On a moving carriage, two flat cables must turn from one direction into another at right angles to it. Datum: the carriage's top face, midway between two M3 threads 37 mm apart along y.

- Cables: side by side, each 15 wide and 1.5 thick. They arrive over the datum, running toward −x.
- They come from a rolling loop whose lower run rests 25 mm below the top face. The loop's radius must be at least 15 mm.
- They leave toward +y in a channel of the carriage, 32 wide, 3.5 deep, centred on x = −34, and must stay down in it.
- Bend them only across their thickness, with an inside radius of at least 5 mm.
- A clamp bar, 8 mm wide, presses them down over the datum with the same two screws.
- A belt clamp stands from y = 25.5 on.
- 150 a year.

Flat cable can't bend in its own plane, but it can change direction by folding over a slanted edge. So the riser has a round nose at 45°. The cables wrap it by half a turn and leave underneath at a right angle.

The riser is 10 mm high, so the loop spans 25 + 10 = 35 mm and rolls at a radius of 17.5 mm. The nose reaches from there to 2 mm below the carriage's face: 12 mm across, or R6. Half a turn on a slanted nose also shifts the cables sideways by π × 6.75 / √2 = 15 mm, and the nose is placed so that they land in the middle of the channel.

What remains below the face is a 2 mm tongue, which leaves the cables 1.5 mm of the channel's depth and holds them down. The body ends at y = 24.5, 1 mm from the belt clamp. A slanted nose over an undercut is simple to sinter in PA12 and awkward to mill.

The model, in build123d:

```python
"""Ribbon riser. Widens the flat cables' loop to R17.5. They then wrap its round nose, which lies at 45 degrees, and leave under it at a right angle, bent only across their thickness"""

from math import pi, sqrt
from build123d import *

CLEAR = {2: 2.4, 2.5: 2.9, 3: 3.4, 4: 4.5, 5: 5.5, 6: 6.6}
RIBBON_W = 31
RIBBON_T = 1.5
RIBBON_CLAMP_L = 8
RIBBON_SCREW = 18.5
X_LANE = -13.5
X_LANE_MOVING = 40
RISER_H = 10
RISER_EDGE = 11
CHANNEL_X = 6
GUARD_SINK = 2
NOSE_R = (RISER_H + GUARD_SINK) / 2  # half a turn round the riser's slanted nose takes them from the loop into the channel
NOSE_X = CHANNEL_X + pi * (NOSE_R + RIBBON_T / 2) / sqrt(2)
UP = (0, 0, 1)
CUT, SIDES = Mode.SUBTRACT, (-1, 1)
STANDING = (Align.CENTER, Align.CENTER, Align.MIN)


def seat(point, way):
    """The place at a point whose z runs along a way."""
    return Plane(origin=point, z_dir=way).location


def block(x0, x1, y0, y1, z0, z1, mode=Mode.ADD):
    with Locations(((x0 + x1) / 2, (y0 + y1) / 2, (z0 + z1) / 2)):
        Box(abs(x1 - x0), abs(y1 - y0), abs(z1 - z0), mode=mode)


def rods(points, way, d, length, mode=Mode.ADD):
    with Locations(*[seat(p, way) for p in points]):
        Cylinder(d / 2, length, align=STANDING, mode=mode)


def holes(points, way, d, depth):
    rods(points, way, d, depth, CUT)


def rect(x0, x1, y0, y1, r=0, mode=Mode.ADD):
    with Locations(((x0 + x1) / 2, (y0 + y1) / 2)):
        if r:
            RectangleRounded(abs(x1 - x0), abs(y1 - y0), r, mode=mode)
        else:
            Rectangle(abs(x1 - x0), abs(y1 - y0), mode=mode)


def at(z, points, x=0, y=0):
    return [(x + p[0], y + p[1], z) for p in points]


RIBBON_SCREWS = [(0, side * RIBBON_SCREW) for side in SIDES]


def ribbon_bar(height):
    with BuildPart() as bar:
        with BuildSketch():
            RectangleRounded(RIBBON_CLAMP_L, 2 * RIBBON_SCREW + 8, 2)
        extrude(amount=height)
        holes(at(0, RIBBON_SCREWS), UP, CLEAR[3], height)
    return bar.part


left, right = (CHANNEL_X - X_LANE_MOVING + side * RIBBON_W / 2 for side in SIDES)
near, far = -RIBBON_W / 2, RISER_EDGE - X_LANE
with BuildPart() as riser:
    with BuildSketch(Plane((NOSE_X - X_LANE_MOVING, 0, RISER_H - NOSE_R), x_dir=(1, 1, 0), z_dir=(1, -1, 0))):
        Circle(NOSE_R)
        rect(0, 2 * RIBBON_W, -NOSE_R, NOSE_R)
    extrude(amount=2 * RIBBON_W, both=True)
    block(left, RIBBON_CLAMP_L / 2 - 2, near, far, -GUARD_SINK, RISER_H, Mode.INTERSECT)
    block(right, RIBBON_CLAMP_L, near, far, -GUARD_SINK, 0, CUT)  # what is left below is a tongue, which holds the cables down in the channel
    add(ribbon_bar(RISER_H))
    holes(at(0, RIBBON_SCREWS), UP, CLEAR[3], RISER_H)

result = riser.part
```
